This shaft carries a servo motor's rotor, brake hub and encoder. z = 0 is the shoulder of the output end; +z runs rearward.

- Output: 38 k6, z −80 to 0; key 10 × 8 × 70, M12 centre thread.
- Seal: lip on 45 diameter, z 1 to 8.
- Front bearing: bore 45, z 11 to 36, fitted from the front.
- Rotor with end plates: bore 55, z 38 to 104, fitted from the front; two opposite keys 8 × 7 × 56, middle z 71.
- Brake hub: bore 45, z 108 to 128, from the rear; two opposite keys 8 × 7 × 16.
- Rear bearing: bore 35, z 134 to 151, then a 0.5 shim and a 1.5 circlip.
- Encoder: 1:3 taper, 9.4 at the mouth, 9 deep, M4 screw, at z 156.
- Loads: 3,300 N radial at z −40, 90 N m, 3,500 rpm.
- 3,000 a year.

Pieces arrive from both ends, so the diameters rise toward a 64 mm collar between rotor and brake hub. The front runs 38, 45, 55; the rear runs 35, 45. Each step is also the stop for its piece.

The shaft is turned from C45 bar and its keyways are milled. The seal track needs hardening against wear, and the seats are ground. Bending at the 38 mm shoulder is 3,300 × 40 / 5,387 = 25 MPa, so plain carbon steel is ample.

The rotor seat is 55.05 and the hub seat 45.04, both for press fits. Bearing seats are held to k5. The inner keyways come in opposite pairs, which keeps them from unbalancing the shaft. The output keyway is 5 mm deep.

A 33 mm groove holds the rear circlip, with its far flank at z 153 so that a shim can remove play. The rear end has the encoder's taper with an M4 thread beyond it. Chamfers lead the pieces on.

The model, in CadQuery:

```python
"""Shaft."""

import math
import cadquery as cq

LEAD = 0.5  # chamfer of seats and collar
PITCH = {2.5: 0.45, 3: 0.5, 4: 0.7, 5: 0.8, 6: 1, 8: 1.25, 12: 1.75}
SHAFT_TAP, ENCODER_TAP = (12, 28, 33), (4, 21, 23)
FRONT_BEARING, FRONT_BEARING_Z = (45, 100, 25, 17.5, 8), 11  # 6309: bore, outside, width, ball, balls
REAR_BEARING, REAR_BEARING_Z = (35, 72, 17, 11, 9), 134  # 6207
REAR_BEARING_END = REAR_BEARING_Z + REAR_BEARING[2]
SHAFT_CLIP_GROOVE, SHAFT_CLIP_T, SHAFT_CLIP_SLOT = 33, 1.5, 1.6  # DIN 471 35
SHIM_T = 0.5
SHAFT_CLIP_END = REAR_BEARING_END + SHIM_T + SHAFT_CLIP_T
CORE_Z = 41
CORE_L = 60
CORE_END = CORE_Z + CORE_L
KEY_SIDES = (0, 180)  # inner keys and keyways come in opposite pairs, so that the rotor is balanced as drawn
PLATE_T = 3
SHAFT_D, SHAFT_L = 38, 80  # IEC 60072 shaft end 38 k6 x 80
ROTOR_SEAT, COLLAR_D, COLLAR_T, HUB_SEAT, SHAFT_END = 55, 64, 4, 45, 156
K5 = 0.01
ROTOR_GRIP = 0.05
HUB_GRIP = 0.04
COLLAR_Z = CORE_END + PLATE_T
HUB_Z, HUB_END = COLLAR_Z + COLLAR_T, 128
TAPER_D, TAPER_L, TAPER = 9.4, 9, 1 / 3  # seat of the encoder's 1:3 shaft
TAPER_END = TAPER_D - TAPER_L * TAPER
OUTPUT_KEY = (10, 8, 70, 5, SHAFT_D, -SHAFT_L / 2)
ROTOR_KEY = (8, 7, 56, 4, ROTOR_SEAT, CORE_Z + CORE_L / 2)
BRAKE_KEY = (8, 7, 16, 4, HUB_SEAT, (HUB_Z + HUB_END) / 2)
KEY_GRIP = 0.03


def tan(degrees):
    return math.tan(math.radians(degrees))


def section(*points):
    """Half a section (radius, z), to be revolved about z."""
    return cq.Workplane("XZ").polyline(points).close()


def tube(inside, outside, start, end):
    return section((inside / 2, start), (outside / 2, start), (outside / 2, end), (inside / 2, end))


def tapped(tap, point=140):
    """What drill and tap take out below z = 0."""
    d, thread, drilled = tap
    core = (d - PITCH[d]) / 2
    return section((0, 0), (d / 2, 0), (d / 2, -thread), (core, -thread), (core, -drilled), (0, -drilled - core * tan(90 - point / 2))).revolve()


def shaft_steps():
    """(diameter, start, end) from the output end."""
    return [(SHAFT_D + K5, -SHAFT_L, 0), (FRONT_BEARING[0] + K5, 0, FRONT_BEARING_Z + FRONT_BEARING[2]), (ROTOR_SEAT + ROTOR_GRIP, FRONT_BEARING_Z + FRONT_BEARING[2], COLLAR_Z),
            (COLLAR_D, COLLAR_Z, HUB_Z), (HUB_SEAT + HUB_GRIP, HUB_Z, REAR_BEARING_Z), (REAR_BEARING[0] + K5, REAR_BEARING_Z, SHAFT_END)]


def shaft_outline():
    """(radius, z) over the whole shaft, with a lead-in wherever a piece is pushed on."""
    points = []
    for d, start, end in shaft_steps():
        r = d / 2
        cut, run = (LEAD, 2 * LEAD) if start == 0 else (2 * LEAD, 2 * LEAD) if start < 0 else (LEAD, LEAD)
        points += [(r - cut, start), (r, start + run)] if start <= COLLAR_Z else [(r, start)]
        points += [(r, end - LEAD), (r - LEAD, end)] if start >= COLLAR_Z else [(r, end)]
    return points


def key_place(key):
    """On the keyway's floor, the key's length along the shaft."""
    return cq.Plane(origin=(0, key[4] / 2 - key[3], key[5]), xDir=(0, 0, 1), normal=(0, 1, 0))


CENTRE_MOUTH = 18.1  # 60 degree centre of DIN 332 D M12, without its short counterbore

shaft = (
    section((0, -SHAFT_L), *shaft_outline(), (0, SHAFT_END)).revolve()
    .cut(tube(SHAFT_CLIP_GROOVE, HUB_SEAT, SHAFT_CLIP_END - SHAFT_CLIP_SLOT, SHAFT_CLIP_END).revolve())
    .cut(section((0, -SHAFT_L), (CENTRE_MOUTH / 2, -SHAFT_L), (0, CENTRE_MOUTH / 2 / tan(30) - SHAFT_L)).revolve())
    .cut(section((0, SHAFT_END), (TAPER_D / 2, SHAFT_END), (TAPER_END / 2, SHAFT_END - TAPER_L), (TAPER_END / 2, SHAFT_END - TAPER_L - 1), (0, SHAFT_END - TAPER_L - 1)).revolve())
    .cut(tapped(SHAFT_TAP).rotate((0, 0, 0), (1, 0, 0), 180).translate((0, 0, -SHAFT_L)))
    .cut(tapped(ENCODER_TAP).translate((0, 0, SHAFT_END)))
)
for key, turn in ((OUTPUT_KEY, 0), *((key, turn) for key in (ROTOR_KEY, BRAKE_KEY) for turn in KEY_SIDES)):
    keyway = cq.Workplane(key_place(key)).slot2D(key[2] - KEY_GRIP, key[0] - KEY_GRIP).extrude(key[1])
    shaft = shaft.cut(keyway.rotate((0, 0, 0), (0, 0, 1), turn))

result = shaft
```
